- Seal the joint between an air duct and the wall of a dust bin's bay, inside a robot vacuum.
- Datum: the lower edge of the port in that wall, z = 0, and its middle, y = 0.
- Port: 76 mm wide and 5 mm high, corners 2 mm.
- The duct's end is a frame 1.6 mm thick. Outside it spans y = -42 to 41 and z = -1.6 to 10.
- The gap between frame and wall is 1.4 mm at the bottom and 1.6 mm at the top.
- The wall ends at z = 11 and is free for 55 mm to each side.
- Suction up to 1.7 kPa. The duct is thin and must not be pushed out of place.
- Fitted once, before the duct. 100,000 a year.

A gap that varies by 0.2 mm, behind a thin duct, calls for something very soft. I choose 2 mm sponge. It is squeezed to between 1.4 and 1.6 mm, by 20 to 30 %. At about 5 kPa on some 300 mm² of frame it pushes back with only 1.5 N.

The shape is a plain rectangle, 90 x 14.6 mm, with the port cut out of it. It reaches 3 to 4 mm past the duct at the sides, 2 mm below it and 1 mm above, up to the wall's top edge. The duct may therefore sit a little off and still land on foam.

The opening matches the port exactly, corners included, so no foam hangs in the air's way. A flat piece like this needs only a steel-rule die. It is stuck to the wall, where the duct can't drag it along during assembly.

The part in build123d (millimetres):

```python
"""Duct seal, lying flat: x runs across the port from its middle, y up the wall with the port's lower edge at y = 55, and z from the duct to the wall."""

import math
from build123d import *

DRAFT = 0.6
BAY_WALL_TOP = 66
OUTLET_Y = 38
OUTLET_Z = (55, 60)
FAN_LID_Z = 53.4
DUCT_Y = 41
DUCT_SEAL_T = 2
CUT, KEEP = Mode.SUBTRACT, Mode.INTERSECT


def rect(x0, x1, y0, y1, radius=0):
    with BuildSketch() as sketch:
        with Locations(((x0 + x1) / 2, (y0 + y1) / 2)):
            Rectangle(abs(x1 - x0), abs(y1 - y0))
        if radius:
            fillet(sketch.vertices(), radius)
    return sketch.sketch


def merged(*sketches, less=(), within=None):
    with BuildSketch() as sketch:
        for one in sketches:
            add(one)
        for one in less:
            add(one, mode=CUT)
        if within is not None:
            add(within, mode=KEEP)
    return sketch.sketch


def drawn(sketches, z0, z1, mode=Mode.ADD, draft=DRAFT, plane=Plane.XY):
    """Extrudes sketches from z0 to z1; they narrow on the way by the draft."""
    way = plane.z_dir * math.copysign(1, z1 - z0)
    faces = [plane.offset(z0) * face for sketch in (sketches if isinstance(sketches, list) else [sketches]) for face in sketch.faces()]
    solids = [extrude(face, abs(z1 - z0), way, mode=Mode.PRIVATE).solid() for face in faces]
    if draft:
        root = Plane(plane.offset(z0).origin, z_dir=way)
        solids = [solid.draft([face for face in solid.faces() if abs(face.normal_at().dot(way)) < 0.5], root, draft) for solid in solids]
    add(solids, mode=mode)


def plain(sketches, z0, z1, mode=Mode.ADD, plane=Plane.XY):
    return drawn(sketches, z0, z1, mode, 0, plane)


def port(half, heights):
    return rect(-half, half, *heights, 2)


with BuildPart() as seal:
    plain(merged(rect(-DUCT_Y - 4, DUCT_Y + 4, FAN_LID_Z - 2, BAY_WALL_TOP, 2), less=[port(OUTLET_Y, OUTLET_Z)]), 0, DUCT_SEAL_T)

result = seal.part
```
